Design the window that spreads the light of a drone's nose lamps into one even line, so the pilot can see which way it points at dusk. It fills a round-ended slot, 25.6 mm long and 2.7 mm high, in a 1.2 mm front wall that curves at about 90 mm radius. Take the slot's centre on the wall's outer face as datum.

A flat lamp board faces the slot from behind, its front 7.5 mm back from the datum, with four white lamps at 3 and 9 mm either side of the centre. The board is screwed down after this part is in, and it may be used to hold it. Screw bosses of about 3.7 mm stand 16.3 mm either side. The part must not fall out forward or rattle. It sees only handling, sunlight and 0 to 40 °C. We fit one per craft: 100,000 a year.

The lamps sit about 5 mm behind the window, so a clear part would show four dots. I mould it in opal polycarbonate, in a UV-stabilised grade, since the plain one yellows in sunlight.

The nose of the bar fills the slot with 0.06 mm of play all round and follows the wall's curve, so it ends flush. Behind the wall a flange 27.6 x 4.7 mm, just over 1 mm thick, is larger than the slot and stops the bar from coming out forward.

Two round legs, 1.8 mm thick, reach back to the lamp board, and each ends in a 90° point that is drawn 0.2 mm past the board's front. When the board is screwed down it crushes the points and presses the flange against the wall, which saves clips and glue. Legs that only just touched the board would leave the flange its 0.03 mm of play behind the wall, and the bar could rattle. The 0.2 mm takes up that play and about 0.1 mm of moulding tolerance, with 0.07 mm to spare. The legs stand at ±12 mm, between the outer lamps at 9 and the screw bosses at 16.3. The tool parts at the middle of the flange, where the line is hidden.

The model, in build123d:

```python
"""Light bar, in the drone's coordinates: forward is -y, up is z, and the slot's centre on the wall's outer face is at (0, -81.25, 42.7)."""

import math
from functools import cache
from build123d import *

WALL = 1.1
DRAFT = 1.0
PIN_DRAFT = 0.6
SKY = 55
DECK_Y = -73
FASCIA_PLAN = [(0, -83.2, 90), (22, -78.6, 3), (23, -73.3), (33.6, -67.9, 1.2), (33.6, -55)]
FASCIA_INSIDE = [(0, -82, 90), (21, -77.6, 2), (21.7, -71.7), (33.6, -65.7), (33.6, -55)]
FASCIA_Z = 35
BAR, BAR_Z = (25.6, 2.7), 42.7
LAMP_BOARD = (39, 7, 0.8)
LEG_D, CRUSH = 1.8, 0.2  # the legs' points are drawn uncrushed, this far past the lamp board's front


def slope(degrees):
    return math.tan(math.radians(degrees))


def both(half):
    """A whole outline from its left half, which runs from front to back."""
    return [*half, *((-p[0], *p[1:]) for p in reversed(half) if p[0])]


def oblong(x0, x1, y0, y1, radius=0):
    return [(x0, y0, radius), (x1, y0, radius), (x1, y1, radius), (x0, y1, radius)]


def centred(length, width, radius=0, x=0, y=0):
    return oblong(x - length / 2, x + length / 2, y - width / 2, y + width / 2, radius)


def outline(points, inset=0.0):
    """A sketch through the corners (x, y) or (x, y, radius), moved inward by inset."""
    if sum(a[0] * b[1] - a[1] * b[0] for a, b in zip(points, [*points[1:], points[0]])) < 0:
        points = points[::-1]
    corners = []
    for k, p in enumerate(points):
        here = Vector(*p[:2])
        come, go = (here - Vector(*points[k - 1][:2])).normalized(), (Vector(*points[(k + 1) % len(points)][:2]) - here).normalized()
        left = Vector(-come.Y - go.Y, come.X + go.X) / (1 + come.dot(go))
        turn = math.atan2(come.cross(go).Z, come.dot(go))
        radius = max(p[2] - math.copysign(1, turn) * inset, 0.2) if len(p) > 2 and p[2] else 0
        here, reach = here + left * inset, radius * abs(math.tan(turn / 2))
        middle = here + left.normalized() * math.copysign(radius / math.cos(turn / 2) - radius, turn)
        corners.append((here - come * reach, middle, here + go * reach) if radius else (here,))
    edges = []
    for corner, following in zip(corners, [*corners[1:], corners[0]]):
        edges += [Edge.make_three_point_arc(*corner)] if len(corner) > 1 else []
        edges.append(Edge.make_line(corner[-1], following[0]))
    return Face(Wire(edges))


def pad(points, z0, z1, inset=0.0, draft=DRAFT, mode=Mode.ADD, on=Plane.XY):
    """Extrudes an outline from z0 to z1, narrowing by the draft on the way."""
    if not draft:
        return extrude(on.offset(z0) * outline(points, inset), abs(z1 - z0), dir=on.z_dir * (z1 - z0), mode=mode)
    return loft([on.offset(z0) * outline(points, inset), on.offset(z1) * outline(points, inset + abs(z1 - z0) * slope(draft))], ruled=True, mode=mode)


def bosses(spots, d, z0, z1, draft=PIN_DRAFT, mode=Mode.ADD, on=Plane.XY):
    """Round posts from z0 to z1, d across at z1 and wider by the draft at z0."""
    height = abs(z1 - z0)
    with Locations(*(on.location * Location((x, y, z0), (180 * (z1 < z0), 0, 0)) for x, y in spots)):
        if draft:
            Cone(d / 2 + height * slope(draft), d / 2, height, align=UPRIGHT, mode=mode)
        else:
            Cylinder(d / 2, height, align=UPRIGHT, mode=mode)


UPRIGHT = (Align.CENTER, Align.CENTER, Align.MIN)
AHEAD = Plane.XZ  # sketches in (x, z), heights in -y


def behind_fascia(gap):
    return both([(0, FASCIA_INSIDE[0][1] + gap, 90), (21, FASCIA_INSIDE[1][1] + gap), (21, -55)])


@cache
def make_light_bar():
    """A diffuser that fills the slot; the lamp board crushes the points of its two legs, and so presses its flange against the fascia, the front wall."""
    with BuildPart() as part:
        pad(centred(*BAR, BAR[1] / 2 - 0.05, 0, BAR_Z), 77, 84, inset=0.06, draft=0, on=AHEAD)
        pad(both(FASCIA_PLAN), FASCIA_Z, SKY, draft=0, mode=Mode.INTERSECT)
        with BuildPart():
            pad(centred(BAR[0] + 2, BAR[1] + 2, 1.5, 0, BAR_Z), 77, 84, draft=0, on=AHEAD)
            pad(behind_fascia(0.03), FASCIA_Z, SKY, draft=0, mode=Mode.INTERSECT)
        pad(behind_fascia(WALL), FASCIA_Z, SKY, draft=0, mode=Mode.SUBTRACT)
        legs, tip = [(12, BAR_Z), (-12, BAR_Z)], -DECK_Y + LAMP_BOARD[2] - CRUSH
        bosses(legs, LEG_D, 79, tip + LEG_D / 2, on=AHEAD)
        bosses(legs, 0, tip + LEG_D / 2, tip, draft=45, on=AHEAD)
    return part.part


result = make_light_bar()
```
